Two of these run on each lawn mower, 100,000 a year, and each carries about 100 N over grass, paving and kerbs at walking pace. The tyre belongs to a polypropylene wheel whose rim is 40 mm wide and tapers from 186 mm diameter on the inner side to 185 mm on the outer. Seen from the wheel's axis, the rim's outer side face is free from radius 83.5 to 92.5 mm and its inner side face from 90 to 93 mm; the rolling diameter must be 200 mm, which sets the cutting height.

A separate rubber ring could creep or roll off on a kerb, so the tyre is moulded straight onto the wheel. TPE suits this, since a grade can be chosen that bonds to polypropylene.

It is about 7 mm thick over the rim and wraps round both edges with 3 mm side walls. On the outer side the wall reaches in to a radius of 84.5 mm, and on the inner side to 90.5 mm, so the rim is also held by shape. That makes the tyre 46 mm wide.

The tread is crowned by 1 mm towards its middle, and its shoulders are rounded to 5 mm so that they do not cut the turf. Five grooves up to 2 mm deep run round it, 7 mm apart. Their sides slope, which helps them leave the mould.

The part in OpenSCAD (millimetres):

```openscad
// Front tyre.

$fn = 360;

FRONT_R = 100;
FRONT_HALF = 23;
FRONT_SEAT = 83;
FRONT_GROOVES = [-14 : 7 : 14];
TREAD = 7;
SIDEWALL = 3;
SHOULDER = 5;

function arc(centre, r, from, to, steps = 24) =
    [for (i = [0 : steps])
        let (a = from + (to - from) * i / steps)
        centre + r * [cos(a), sin(a)]];

module tyre_profile(radius, half, seat) {
    rim = radius - TREAD;
    edge = half - SIDEWALL;

    // round the two shoulders of the tread
    lean = atan(1 / half);
    shoulder_x = radius - 1 - SHOULDER / tan((90 + lean) / 2);
    shoulder_z = half - SHOULDER;

    polygon(concat(
        [
            [rim, -edge],
            [rim - 2.5, -edge],
            [rim - 2, -half]
        ],
        arc([shoulder_x, -shoulder_z], SHOULDER, -90, -lean),
        [[radius, 0]],
        arc([shoulder_x, shoulder_z], SHOULDER, lean, 90),
        [
            [seat + 1.8, half],
            [seat + 1.5, edge],
            [rim - 0.5, edge]
        ]
    ));
}

module groove_profile(radius, z) {
    polygon([
        [radius + 1, z - 1.6],
        [radius - 2, z - 0.8],
        [radius - 2, z + 0.8],
        [radius + 1, z + 1.6]
    ]);
}

module make_tyre(radius, half, seat, grooves) {
    rotate_extrude()
        difference() {
            tyre_profile(radius, half, seat);
            for (z = grooves)
                groove_profile(radius, z);
        }
}

make_tyre(FRONT_R, FRONT_HALF, FRONT_SEAT, FRONT_GROOVES);
```
